- Job: in a tracked mower's welded frame, lead the bending moment of a track's rear support tube up to a cross member.
- Datum: the centre of the support tube's end, which is flush with the inner face of a vertical side plate. The tube is 76 mm wide and 44 mm high.
- The cross member's underside is 152 mm above the datum; its flat runs from 119 to 157 mm behind it.
- A 3.4 mm skirt plate, cut to suit, butts on the rear edge and lies against the side plate.
- A mower deck moves up and down 27 mm inside the side plate's inner face and must not touch.
- Load: 2,660 N upward at the track, 102 mm outboard of the datum.
- Outdoors, wet; 1,000 a year.

The deck leaves 27 mm beside the plate, so the member has to be flat. I use S235 tube of 50.8 × 19.05 × 3 mm with its broad face on the side plate, which leaves 8 mm to the deck.

Bent the weak way, the tube has a section modulus of about 2,000 mm³. The load acts 111 mm from the tube's own centre, which makes about 300 N·m. Taking all of that without the side plate's help, it sees about 150 MPa against a yield of 235.

It leans back at 50°. From the datum to the cross member that is 152 / sin 50° = 198 mm, and the mitred top spans the whole flat of the underside. The foot runs 18 mm past the datum, so that the tube crosses the middle of the support's end and can be welded to it.

Sawing one square end and one mitre is all the work. It is welded in the frame jig and powder coated with the frame.

The part in FreeCAD (millimetres):

```python
"""Strut. z runs up along the leaning tube, from the datum's height at z = 0 to the mitre under the cross member; x points back and down.
The origin is in the tube's middle, 9.5 mm inboard of the datum."""

import math
import FreeCAD as App
import Part
from FreeCAD import Vector

FLAT_TUBE = (50.8, 19.05, 3)
STRUT_ANGLE, STRUT_FOOT = 50, 18  # degrees from the horizontal, and length past the datum
BOX_FLOOR = 289
BELT_T = 16
LUG_H = 17
WHEEL_R = 80
AXLE_Z = WHEEL_R + BELT_T + LUG_H
OUTRIGGER_Z = AXLE_Z + 5
STRUT_WAY = Vector(0, math.cos(math.radians(STRUT_ANGLE)), math.sin(math.radians(STRUT_ANGLE)))
STRUT_L = (BOX_FLOOR - FLAT_TUBE[1] - OUTRIGGER_Z) / STRUT_WAY.z


def rounded_bar(width, height, radius, length):
    bar = Part.makeBox(width, height, length, Vector(-width / 2, -height / 2, 0))
    return bar.makeFillet(radius, [e for e in bar.Edges if e.BoundBox.ZLength > length / 2])


def square_tube(size, length):
    width, height, wall = size
    outside = rounded_bar(width, height, 2 * wall, length)
    inside = rounded_bar(width - 2 * wall, height - 2 * wall, wall, length)
    return outside.cut(inside)


tube = square_tube(FLAT_TUBE, STRUT_FOOT + STRUT_L + FLAT_TUBE[0])
tube.translate(Vector(0, 0, -STRUT_FOOT))

# everything above the mitre
size = 4 * FLAT_TUBE[0]
mitre = App.Placement(Vector(0, 0, STRUT_L), App.Rotation(Vector(0, 0, 1), Vector(-STRUT_WAY.y, 0, STRUT_WAY.z)))
waste = Part.makeBox(size, size, size, Vector(-size / 2, -size / 2, 0)).transformed(mitre.toMatrix())
strut = tube.cut(waste)

result = strut
Part.show(result)
```
